Inside the tub of a tracked tiller, the oil tank and the hydraulic valve block need a common base. Datum: the rear cross beam's centre line (x forward) and the machine's middle plane (y left), in mm.

- It rests on two cross beams, each 80 wide, centred at x 0 and x 310.
- Tank: 27 kg full, held by M8 bolts at x −62 and 372, y −171 and −115.
- Valve block: 9 kg, held by M8 screws at x 105 and 215, y −34 and 118.
- Allow for shocks of 5 g.
- The tub's wall stands at y −242, and a post at y 149.
- Both units must come out from above; nobody can reach a nut below.
- One per machine, 300 a year.

A flat plate does it. The tank's bolts lie only 22 mm outside the beams' edges, and the valve block's 9 kg at 5 g bends the plate with 0.44 kN × 310 / 4 = 34 N m. Over the full width that is about 9 MPa, so strength doesn't set the thickness.

The threads do. With no access from below, all eight holes are tapped M8 in the plate, and 8 mm gives one diameter of thread. They are drilled and tapped after the shelf is welded to the beams, so that the heat can't shift them.

The blank is laser cut from S355, 490 × 371 mm, with 10 mm corners. It stops 6 mm short of the tub's wall and 14 mm short of the post.

The model, in FreeCAD:

```python
"""Shelf. x = 0 lies 290 behind the rear cross beam's centre line, y = 0 on the machine's middle plane; z = 0 is the underside, which rests on the beams."""

import FreeCAD as App
import Part
from FreeCAD import Vector

SIDES = (-1, 1)
TUB_Y = 250
TUB_T = 8
TUB_IN = TUB_Y - TUB_T
SHELF_X, SHELF_Y, SHELF_T = (200, 690), (-TUB_IN + 6, 135), 8
VALVE_AT = (450, 42)
VALVE_SCREWS = (110, 152)
TANK_SCREWS = (434, 56)
OIL_AT = (445, -143)


def holes(places, diameter):
    return [Part.makeCylinder(diameter / 2, SHELF_T + 2, Vector(x, y, -1)) for x, y in places]


def grid(centre, spacing):
    return [(centre[0] + i * spacing[0] / 2, centre[1] + j * spacing[1] / 2) for i in SIDES for j in SIDES]


SHELF_THREADS = grid(OIL_AT, TANK_SCREWS) + grid(VALVE_AT, VALVE_SCREWS)

shelf = Part.makeBox(SHELF_X[1] - SHELF_X[0], SHELF_Y[1] - SHELF_Y[0], SHELF_T, Vector(SHELF_X[0], SHELF_Y[0], 0))
shelf = shelf.makeFillet(10, [e for e in shelf.Edges if abs(e.CenterOfMass.z - SHELF_T / 2) < 0.001])
shelf = shelf.cut(holes(SHELF_THREADS, 8))

result = shelf
Part.show(result)
```
